This piece closes one end of a small air cylinder, guides the rod and carries the end-stop bumper. All distances run outward along the rod from the bumper's seat.
- Cylinder: 16 mm bore up to 7.4 mm, then a cone at 30 degrees to the axis, opening to a 17 mm mouth.
- A flat retaining plate, 16.8 mm across with a 10.2 mm hole, stands at 9.2 mm.
- Rod: 8 mm, sliding 15 mm.
- Bush: 8 x 10 x 6 mm, with 81 N of side load.
- Rod seal: 8 x 12 x 3 mm, its pressure cup facing inward, against the plate.
- Static O-ring: 13 x 1.5 mm.
- Bumper: a urethane cap with an 11.7 mm lip that widens inside to 12.3 mm, 1.3 mm deep.
- Air to 0.6 MPa; the piston lands with 90 N.
- -10 to 60 °C. 20,000 a year.

Every surface is round about the rod, so I turn the cover from aluminium 6061-T6 bar. Flange, barrel, bush seat and seal gland come from one chucking, which keeps the rod concentric with the bore; the nose follows. It is then chromated.

The 15.92 mm barrel fits the cylinder, and a 16.8 mm flange with a matching cone stops it going in too far. The O-ring groove is 13.6 mm across: 1.2 mm of room for a 1.5 mm cord, a fifth of squeeze.

The seal's gland is 3.4 mm deep for a 3 mm seal. The bush sits 0.3 mm below its floor, so air always reaches the seal's cup. Where gland and O-ring groove overlap, 0.8 mm of wall remains.

A barb of 12.6 mm behind an 11.8 mm neck holds the bumper without glue.

The model, in CadQuery:

```python
"""Rod cover. The bumper lies on z = 0 and the flange's cone seats in the body; bush and rod seal go in from the flange's end."""

from math import radians, tan
import cadquery as cq

EDGE = 0.2  # broken edges
LEAD = 0.3  # lead-in chamfers
SEAL_LEAD_ANGLE = 30  # lead-ins that a seal passes
END_PLAY = 0.1  # in each stack that a ring or clip closes, so that it always enters its groove
BODY_L = 60
BUSH_D = 10
BUSH_L = 6
BORE_D = 16
SEAT_X = 25.2  # from the body's middle to the foot of the cylinder's cone, which leads the O-ring into the bore and stops the rod cover
END_RING_LAND = 1.2
END_RING_T = 1
PLATE_T = 0.8
COVER_D, COVER_FLANGE_D, COVER_L, COVER_LIP_D = 15.92, 16.8, 9.2, 8.5  # leaves room for the body's anodising
SPIGOT_D, SPIGOT_NECK_D, SPIGOT_L = 12.6, 11.8, 1.3  # the barb that carries the bumper
COVER_GROOVE_D = 13.6
COVER_GROOVE_W = 2
COVER_GROOVE_AT = 6
SEAL_D = 12
GLAND_L, BUSH_SUNK = 3.4, 0.3  # the bush ends below the gland's floor, so that air always reaches the seal's cup
END_X = BODY_L / 2
END_RING_X = END_X - END_RING_LAND - END_RING_T
PLATE_X = END_RING_X - PLATE_T
COVER_X = PLATE_X - COVER_L
ROD_BUSH_X = PLATE_X - GLAND_L - BUSH_SUNK - BUSH_L
SEAL_SLOPE = 1 / tan(radians(SEAL_LEAD_ANGLE))
COVER_CONE = [(d, SEAT_X + END_PLAY - COVER_X + (d - BORE_D) / 2 * SEAL_SLOPE) for d in (COVER_D, COVER_FLANGE_D)]


def half_section(steps):
    """The section to revolve about the z axis, through corners given as (diameter, place along the axis)."""
    return cq.Workplane("XZ").polyline([(d / 2, at) for d, at in steps]).close()


seal_floor, bush_floor = COVER_L - GLAND_L, ROD_BUSH_X - COVER_X
groove_from, groove_to = COVER_GROOVE_AT - COVER_GROOVE_W / 2, COVER_GROOVE_AT + COVER_GROOVE_W / 2
cover = half_section([
    (COVER_LIP_D, -SPIGOT_L), (SPIGOT_D - 2 * LEAD, -SPIGOT_L), (SPIGOT_D, LEAD - SPIGOT_L), (SPIGOT_NECK_D, 0),
    (COVER_D - 2 * LEAD, 0), (COVER_D, LEAD * SEAL_SLOPE),
    (COVER_D, groove_from), (COVER_GROOVE_D, groove_from), (COVER_GROOVE_D, groove_to), (COVER_D, groove_to),
    *COVER_CONE, (COVER_FLANGE_D, COVER_L - EDGE), (COVER_FLANGE_D - 2 * EDGE, COVER_L),
    (SEAL_D + 2 * LEAD, COVER_L), (SEAL_D, COVER_L - LEAD * SEAL_SLOPE), (SEAL_D, seal_floor),
    (BUSH_D + 2 * LEAD, seal_floor), (BUSH_D, seal_floor - LEAD), (BUSH_D, bush_floor), (COVER_LIP_D, bush_floor),
]).revolve(360, (0, 0, 0), (0, 1, 0))

result = cover
```
